Two batteries stand side by side on a shelf in a travelling robot and must not lift or shift when it runs into its buffers.

- Each battery is 306 wide, 172 deep and 220 high, and weighs 29.5 kg. There is a gap of 6 between them.
- Two M8 rods come up from the shelf, one at each outer end, 322 from the middle of the pair and midway in depth.
- The terminals start 45 behind the rods' line and must stay free.
- The battery box leaves 340 each side of the middle.
- Hold both batteries against a lift equal to their own weight, 580 N in all.
- Acid mist and damp air.
- A battery change should take only a spanner.
- 120 a year.

One bar across both batteries, pulled down by the two rods, holds the pair with two nuts. The question is bending. If the batteries push up with 580 N, the bar's middle sees about 290 N × (322 − 156) mm = 48 N m. A flat of 30 × 3 would be stressed to more than 1,000 MPa. An angle of 30 × 30 × 3 sees about 70.

So it is stainless 304 angle, sawn to 672 and drilled twice. One leg lies flat on the batteries and the other stands up, out of the way. The ends reach 14 past the rods and stay 4 inside the room available.

The 9 mm holes are 17 from the angle's back, which leaves the nut clear of the upright leg. The upright leg faces away from the terminals, and the flat one ends 13 behind the rods' line, 32 short of them.

The model, in FreeCAD:

```python
"""Hold-down."""

import FreeCAD as App
import Part
from FreeCAD import Vector

CLEAR = {3: 3.4, 4: 4.5, 5: 5.5, 6: 6.6, 8: 9, 10: 11, 12: 13, 16: 17}  # bolt holes
ANGLE_WALL = 3
HOLD_DOWN_LEG, HOLD_DOWN_GAUGE = 30, 17
HOLD_DOWN_X = 322
HOLD_DOWN_HALF = 336
SIDES = (-1, 1)


def holes(places, d, reach=12):
    return [Part.makeCylinder(d / 2, 2 * reach, place - Vector(0, 0, reach)) for place in places]


def angle_section(leg, wall=ANGLE_WALL):
    points = [(0, 0), (leg, 0), (leg, wall), (wall, wall), (wall, leg), (0, leg), (0, 0)]
    return Part.Face(Part.makePolygon([Vector(0, y, z) for y, z in points]))


section = angle_section(HOLD_DOWN_LEG)
section.translate(Vector(-HOLD_DOWN_HALF, -HOLD_DOWN_GAUGE, 0))
bar = section.extrude(Vector(2 * HOLD_DOWN_HALF, 0, 0))
bar = bar.cut(holes([Vector(side * HOLD_DOWN_X, 0, 0) for side in SIDES], CLEAR[8]))

result = bar
Part.show(result)
```
